Two suspension arms pivot on opposite sides of a rover's body. Each pivot is bolted to a thin metal side wall that cannot resist bending by itself. Design the member inside the body that joins and backs both pivots.

With the body's middle as datum, the walls' inner faces lie at ±54.3 mm. Each has an 8.4 mm hole on the common pivot line. An M5 screw comes in through each hole and reaches 9.9 mm past the inner face. The member must also pass through 13.1 mm holes in a printed plastic shell, which stops 0.3 mm short of each wall and must not be squeezed.

A knock on one wheel puts 7 N m of bending into one end. The inside is dry, with some dust. Quantity: five a year.

The member must be stiff, and it must bear on the walls rather than on the plastic. A solid round bar does both. It is 12.7 mm bright 6061 stock, left at its bought diameter, which passes the 13.1 mm holes. The lathe only faces, drills and taps the ends.

The length is 108.6 mm, so the ends meet both walls and stand 0.3 mm clear of the shell on each side. Bending stress at a tapped end is 7000 N mm / 196 mm³ = 36 MPa.

The joint matters more than the bar. To keep the end face from gapping on its ring of contact round the 8.4 mm hole, the M5 screw needs about 7000 / 2.2 = 3.2 kN of preload, which it can give. Its 9.9 mm of engagement is two diameters, enough in aluminium. Threads run 13 mm deep and the drilling 16 mm, so the screw never bottoms.

The part in FreeCAD (millimetres):

```python
"""Pivot bar."""

from math import radians, tan
import FreeCAD as App
import Part
from FreeCAD import Vector

EDGE = 0.4
BODY_W = 108
CHASSIS_IN = BODY_W / 2 + 0.3
AXLE_D = 12.7
AXLE_THREAD_L = 13
AXLE_DRILLED = 16

bar = Part.makeCylinder(AXLE_D / 2, 2 * CHASSIS_IN, Vector(0, 0, -CHASSIS_IN))
bar = bar.makeChamfer(EDGE, [e for e in bar.Edges if isinstance(e.Curve, Part.Circle)])

# M5, and the tap drill beyond it
end, drilled = CHASSIS_IN, CHASSIS_IN - AXLE_DRILLED
tip = 2.1 / tan(radians(59))
thread = Part.makeCylinder(2.5, AXLE_THREAD_L, Vector(0, 0, end - AXLE_THREAD_L))
drill = Part.makeCylinder(2.1, AXLE_DRILLED - AXLE_THREAD_L, Vector(0, 0, drilled))
point = Part.makeCone(0, 2.1, tip, Vector(0, 0, drilled - tip))
hole = thread.multiFuse([drill, point]).removeSplitter()

bar = bar.cut(hole)
bar = bar.cut(hole.mirror(Vector(0, 0, 0), Vector(0, 0, 1)))

result = bar
Part.show(result)
```
